- Carries one motor of a quadcopter and takes the blow in a crash.
- Datum: frame centre, x outward along the arm, y to its left.
- Root: clamped between two 2 mm plates out to x = 36.7. M3 screws pass at (14.11, −0.99), (21.51, −1.50) and (31, 0).
- The outer screw is 16 mm long and must still reach 5 mm into a thread above the upper plate.
- Neighbouring arms fill everything beyond lines at +41° and −49° through the datum.
- Motor: axis at (109, 0), body 28 mm across, 7 mm shaft clip, M3 screws on 16 to 19 mm circles at 45° to x.
- Reach: at most 145 mm.
- Loads: 17 N thrust; a 100 N knock at the tip, upward or sideways.
- One piece must fit all four corners, turned over at two. It has to pull straight out once unscrewed.
- 4,000 a year, used outdoors.

The worst section is at the outer screw, 78 mm inboard of the motor. I rout the arm from 6 mm carbon and epoxy sheet, two thirds of its plies along x, with an 11.5 mm shank. Less the hole and chamfers, the modulus there is 47 mm³, so thrust gives 17 × 78 / 47 = 28 MPa.

The tip knock gives about 210 MPa upward, which breaks phenolic laminate, and 80 MPa sideways. An 8 mm arm would leave the outer screw only 4 mm of thread, so 6 mm stays and the sheet is carbon. With its plies so laid it bears at least 500 MPa in bending, and 500 / 210 = 2.4 times the upward knock. I specify T700 fibre, with matt 3K plain-weave faces over a 0/90 core, and every arm is cut with its x along the main plies.

The root widens to 15 mm and ends in two mitres, each 0.05 mm short of its boundary line, so neighbours steady each other yet release outward.

Both faces have the same 0.7 mm edge chamfer and screw lead-ins, because either may lie upward. Four 4.9 × 3.2 mm slots cover the motor circles. The tip ends 21 mm past the axis, 7 mm beyond the motor, and has an oval hole.

The model, in FreeCAD:

```python
"""Arm. Lies along +x from the frame's centre, its middle plane at z = 0."""

import math
import FreeCAD as App
import Part
from FreeCAD import Vector

MOTOR_ALONG = 218 / 2
ARM_ANGLE = 41  # off the fore-and-aft line
POST_ALONG = 31  # outer arm screw and standoff
SMALL_STACK = 20  # 20 x 20 flight controller pattern, M3: the inner arm screws stand on it, and longer ones carry such a stack
MAIN_STACK = 30.5  # 30.5 x 30.5 flight controller pattern, M3
ARM_T = 6  # T700 carbon and epoxy sheet, two thirds of its plies along x
M3_CLEAR = 3.2
LEAD_IN = 0.3  # chamfer where an arm screw enters its hole
SHANK_W = 11.5
ARM_CHAMFER = 0.7  # on both faces, so that one arm serves left and right
FLARE_ALONG, FLARE_R = 89.5, 15
PAD_ARCS = [(-6.4, 7.4, 3.5), (0, 15.2, -6), (6.5, 6.9, 4), (16.1, 2, 4.7)]  # from the motor axis: lobe, waist, lobe, tip corner
TIP_BEYOND, TIP_R = 21, 11
MOTOR_BORE = 8  # clears the shaft and its circlip
MOTOR_CIRCLES = (16, 19)  # bolt circles of 22xx to 27xx motors, M3
MOTOR_SLOT_W, MOTOR_SLOT_L, MOTOR_SLOT_ANGLE = M3_CLEAR, 4.9, 45
EYE_BEYOND, EYE_L, EYE_W, EYE_END_R = 13.8, 8.6, 6.8, 2.9  # oval hole in the tip
ROOT_W = 15  # the root widens between the plates
ROOT_END, ROOT_END_R, ROOT_BLEND, ROOT_BLEND_R = 12, 4, 21, 8
ROOT_CORNER_R, MITRE_GAP = 1, 0.1  # neighbouring roots meet on mitres
SIN, COS = math.sin(math.radians(ARM_ANGLE)), math.cos(math.radians(ARM_ANGLE))


def on_arm(x, y):
    """The arm's x and y of a point that lies x to the pilot's left of the frame's centre and y behind it."""
    return x * SIN + y * COS, y * SIN - x * COS


def at_x(x, across):
    """The arm's x, where its line y = across comes this far to the pilot's left of the frame's centre."""
    return (x + across * COS) / SIN


def at_y(y, across):
    """The arm's x, where its line y = across comes this far behind the frame's centre."""
    return (y - across * SIN) / COS


ROOT_HOLES = [on_arm(SMALL_STACK / 2, SMALL_STACK / 2), on_arm(MAIN_STACK / 2, MAIN_STACK / 2), (POST_ALONG, 0)]  # inner, stack and outer screw
MOTOR, EYE = (MOTOR_ALONG, 0), (MOTOR_ALONG + EYE_BEYOND, 0)
MOTOR_SLOT_PLACES = [App.Placement(Vector(*MOTOR), App.Rotation(Vector(0, 0, 1), MOTOR_SLOT_ANGLE + 90 * k))
                     * App.Placement(Vector(sum(MOTOR_CIRCLES) / 4, 0, 0), App.Rotation()) for k in range(4)]


def outline(arcs):
    """A face bounded anticlockwise by the arcs and the tangents between them."""
    following_arcs = arcs[1:] + arcs[:1]
    tangents = []
    for (x0, y0, r0), (x1, y1, r1) in zip(arcs, following_arcs):
        heading = math.atan2(y1 - y0, x1 - x0) - math.asin((r1 - r0) / math.hypot(x1 - x0, y1 - y0))
        out = Vector(math.sin(heading), -math.cos(heading), 0)
        tangents.append((Vector(x0, y0, 0) + out * r0, Vector(x1, y1, 0) + out * r1, out))
    rim = []
    for (start, end, out), (following, _, next_out), (x, y, r) in zip(tangents, tangents[1:] + tangents[:1], following_arcs):
        middle = Vector(x, y, 0) + (out + next_out).normalize() * r
        rim.append(Part.LineSegment(start, end).toShape())
        rim.append(Part.Arc(end, middle, following).toShape())
    return Part.Face(Part.Wire(rim))


def oval(length, width, end_r):
    """Four tangent arcs."""
    a, b = length / 2, width / 2
    flank_r = (a * a + b * b - 2 * a * end_r) / (2 * (b - end_r))
    joint = Vector(a - end_r, 0, 0) + Vector(a - end_r, flank_r - b, 0).normalize() * end_r
    rim = []
    for s in (1, -1):
        rim.append(Part.Arc(Vector(s * joint.x, -s * joint.y, 0), Vector(s * a, 0, 0), joint * s).toShape())
        rim.append(Part.Arc(joint * s, Vector(0, s * b, 0), Vector(-s * joint.x, s * joint.y, 0)).toShape())
    return Part.Face(Part.Wire(rim))


def slot(length, width):
    """A face with straight flanks and round ends, lengthwise along x."""
    a, b = length / 2, width / 2
    c = a - b
    return Part.Face(Part.Wire([
        Part.LineSegment(Vector(-c, -b, 0), Vector(c, -b, 0)).toShape(),
        Part.Arc(Vector(c, -b, 0), Vector(a, 0, 0), Vector(c, b, 0)).toShape(),
        Part.LineSegment(Vector(c, b, 0), Vector(-c, b, 0)).toShape(),
        Part.Arc(Vector(-c, b, 0), Vector(-a, 0, 0), Vector(-c, -b, 0)).toShape()]))


def through(face):
    """The face, extruded over the arm's thickness."""
    return face.translated(Vector(0, 0, -ARM_T / 2)).extrude(Vector(0, 0, ARM_T))


def bore(point, diameter):
    """A round cutter over the arm's thickness."""
    return Part.makeCylinder(diameter / 2, ARM_T, Vector(*point, -ARM_T / 2))


def mouths(body, points):
    """The rims of the round holes at these points, in the upper and the lower face."""
    centres = [Vector(*point, z) for point in points for z in (ARM_T / 2, -ARM_T / 2)]
    return [e for e in body.Edges if any((e.CenterOfMass - centre).Length < 0.01 for centre in centres)]


side = [(ROOT_END, ROOT_W / 2 - ROOT_END_R, ROOT_END_R),
        (ROOT_BLEND, SHANK_W / 2 + ROOT_BLEND_R, -ROOT_BLEND_R),
        (FLARE_ALONG, SHANK_W / 2 + FLARE_R, -FLARE_R),
        *[(MOTOR_ALONG + x, y, r) for x, y, r in PAD_ARCS]]
# The root is solid, and its two mitres run to a point at the frame's centre
heel, inset = ROOT_W / 2 - ROOT_CORNER_R, MITRE_GAP / 2 + ROOT_CORNER_R
root = [(*corner, ROOT_CORNER_R) for corner in ((at_x(inset, heel), heel), on_arm(inset, inset), (at_y(inset, -heel), -heel))]
tip = (MOTOR_ALONG + TIP_BEYOND - TIP_R, 0, TIP_R)

arm = through(outline([*[(x, -y, r) for x, y, r in side], tip, *side[::-1], *root]))
arm = arm.makeChamfer(ARM_CHAMFER, [e for e in arm.Edges if abs(abs(e.CenterOfMass.z) - ARM_T / 2) < 0.01])

cutters = [bore(point, M3_CLEAR) for point in ROOT_HOLES]
cutters.append(bore(MOTOR, MOTOR_BORE))
motor_slot = through(slot(MOTOR_SLOT_L, MOTOR_SLOT_W))
cutters += [motor_slot.transformed(place.toMatrix()) for place in MOTOR_SLOT_PLACES]
cutters.append(through(oval(EYE_L, EYE_W, EYE_END_R)).translated(Vector(*EYE, 0)))
arm = arm.cut(cutters).removeSplitter()
arm = arm.makeChamfer(LEAD_IN, mouths(arm, ROOT_HOLES))

result = arm
Part.show(result)
```
